- The forearm of a desktop robot has one plate on each side, 25 mm apart inside. One design for both sides is wanted: 200 a year.
- Datum: elbow axis; x to the wrist, y up.
- Elbow (0, 0): flanged bearing 6 × 13 × 5, flange Ø15 × 1.1 on the outer face.
- Drive pin, on one side only: Ø4 pilot, 1.9 long, 36 mm from the elbow at 170° from x; entered from inside. An M2.5 screw through it clamps its Ø6.5 collar to the plate.
- Wrist axle: M3 at (143, 0). Spacer: 2.9 mm tapping screws at (33, 0) and (120.5, 0).
- Electronics box: 2.2 mm screws at (25, 52) and (94, 52); its deck is at y 56.
- A cross post, radius 4.5, passes behind at 54.4 mm from the elbow, between 134° and 244°.
- Loads: 230 N at the drive pin; 31 N at the wrist, square to x.
- The rod inside should stay visible. It is 8 mm wide and parallel to x, and its middle moves between y 23.5 and 46 as the forearm tilts.

A single plate for both sides must accept its elbow bearing from either face, since the copies aren't mirrored. So the 12.99 mm seat has a lead-in on both faces. The drive pin's seat has one only, on the face that lies inward where the pin is used.

The plate is 2 mm 5052, laser-cut, with its fits reamed in a jig. At the pin, 230 N on 3.98 × 1.3 mm between the lead-ins gives 44 MPa. The clamped collar, not this short seat, takes the tilt from the overhung load.

The forearm is deep, from y −5 to 55.5, because the box sits on its upper edge. That depth allows a window 21.5 mm wide to show the rod. The strips below and above it are 29 and 10 mm wide. They stay below 10 MPa with 31 N at the wrist, as the wide one takes nearly all the shear.

The window's middle lies high, at y 35, because the rod's lower edge rises to y 42. With its middle at y 23 the window would end at y 33.75, and from about 15° to 84° below level the plate would hide the rod from the side. From y 24.25 to 45.75, at least 3 mm of the rod's width shows at every tilt. Toward the wrist the window ends at x 111.75; 8 mm further, the sloping nose would leave only 6.6 mm of the upper strip.

Behind the elbow the outline wraps a 24 mm radius and a 6 mm boss round the pin. This keeps about 3 mm from the cross post at its nearest.

Toward the wrist the plate tapers to a 10 mm radius. Tumbled and anodised.

The part in build123d (millimetres):

```python
"""Forearm plate."""

import math
from build123d import *

LINK = 143  # elbow to wrist
CRANK, TAIL_ANGLE = 36, 170  # elbow to drive pin, and the angle of that line from x
PIVOT_HOLE = 3.1
CLEAR_22 = 2.4
PRESS = 0.02
BEARING_PRESS = 0.01
LEAD = 0.3  # lead-in chamfers
PLATE_T = 2
ROD_BEARING, PIVOT_BEARING, ELBOW_BEARING, SHOULDER_BEARING = (4, 11, 4), (6, 13, 5), (6, 13, 5), (15, 21, 4)
ROD_SEAT, PIVOT_SEAT, ELBOW_SEAT, SHOULDER_SEAT = [size[1] - BEARING_PRESS for size in (ROD_BEARING, PIVOT_BEARING, ELBOW_BEARING, SHOULDER_BEARING)]
TAIL_PILOT = (4, 1.9)
TAIL_PIN_SEAT = TAIL_PILOT[0] - PRESS
WINDOW_W = 21.5
FORE_LOW, FORE_TOP, FORE_BOSS, FORE_TAIL, FORE_TAIL_R = -5, 55.5, 10, (-13.5, 19), 24
ELBOW_BOSS, TAIL_BOSS = 11, 6
FORE_NOSE = [(137.5, 41), (106, FORE_TOP)]
FORE_WINDOW = (25.5, 101, 35)  # high enough to show the rod at every tilt, and short of the sloping nose
FORE_SPACER = (33, 120.5)
SADDLE_X = (-8, 108)
SADDLE_SCREWS = [(25, 52), (94, 52)]


def polar(r, angle, start=(0, 0)):
    return start[0] + r * math.cos(math.radians(angle)), start[1] + r * math.sin(math.radians(angle))


def outline(points, plane=Plane.XY):
    """A closed polygon as a sketch."""
    with BuildSketch(plane) as sketch:
        with BuildLine():
            Polyline(*points, close=True)
        make_face()
    return sketch.sketch


def tangent(a, ra, b, rb):
    """The ends of the line that touches circles a and b on the right of the way from a to b."""
    way = math.degrees(math.atan2(b[1] - a[1], b[0] - a[0]) - math.acos((ra - rb) / math.dist(a, b)))
    return polar(ra, way, a), polar(rb, way, b)


def hull(circles, plane=Plane.XY):
    """The outline wrapped round circles (centre, radius), listed anticlockwise."""
    with BuildSketch(plane) as sketch:
        add(outline([p for a, b in zip(circles, circles[1:] + circles[:1]) for p in tangent(*a, *b)]))
        for centre, r in circles:
            with Locations(centre):
                Circle(r)
    return sketch.sketch


def corner_at(shape, *points):
    """The sketch's corners nearest to these points."""
    return [shape.vertices().sort_by_distance((*p, 0))[0] for p in points]


def rims(shape, d):
    """The round edges of this diameter."""
    return shape.edges().filter_by(GeomType.CIRCLE).filter_by(lambda edge: abs(2 * edge.radius - d) < 0.005)


def window_slot(x0, x1, y):
    with BuildSketch() as sketch:
        with Locations(((x0 + x1) / 2, y)):
            SlotCenterToCenter(x1 - x0, WINDOW_W)
    return sketch.sketch


TAIL_PIN = polar(CRANK, TAIL_ANGLE)

nose, chin = FORE_NOSE[0], (LINK - math.sqrt(FORE_BOSS**2 - FORE_LOW**2), FORE_LOW)
nape = (FORE_TAIL[0] + 1, FORE_TAIL[1] + FORE_TAIL_R - 1)
with BuildPart() as plate:
    with BuildSketch() as sketch:
        add(outline([(FORE_TAIL[0], FORE_LOW), (LINK, FORE_LOW), *tangent((LINK, 0), FORE_BOSS, nose, 0), FORE_NOSE[1], (SADDLE_X[0] + 0.5, FORE_TOP), nape]))
        with Locations((LINK, 0)):
            Circle(FORE_BOSS)
        add(hull([(FORE_TAIL, FORE_TAIL_R), (TAIL_PIN, TAIL_BOSS)]))
        Circle(ELBOW_BOSS)
        fillet(corner_at(sketch, chin), 4)
        add(window_slot(*FORE_WINDOW), mode=Mode.SUBTRACT)
        for d, places in ((ELBOW_SEAT, [(0, 0)]), (TAIL_PIN_SEAT, [TAIL_PIN]), (PIVOT_HOLE, [(LINK, 0)] + [(x, 0) for x in FORE_SPACER]), (CLEAR_22, SADDLE_SCREWS)):
            with Locations(*places):
                Circle(d / 2, mode=Mode.SUBTRACT)
    extrude(amount=PLATE_T)
    chamfer(rims(plate, ELBOW_SEAT), LEAD)
    chamfer(rims(plate, TAIL_PIN_SEAT).sort_by(Axis.Z)[-1], LEAD)

result = plate.part
```
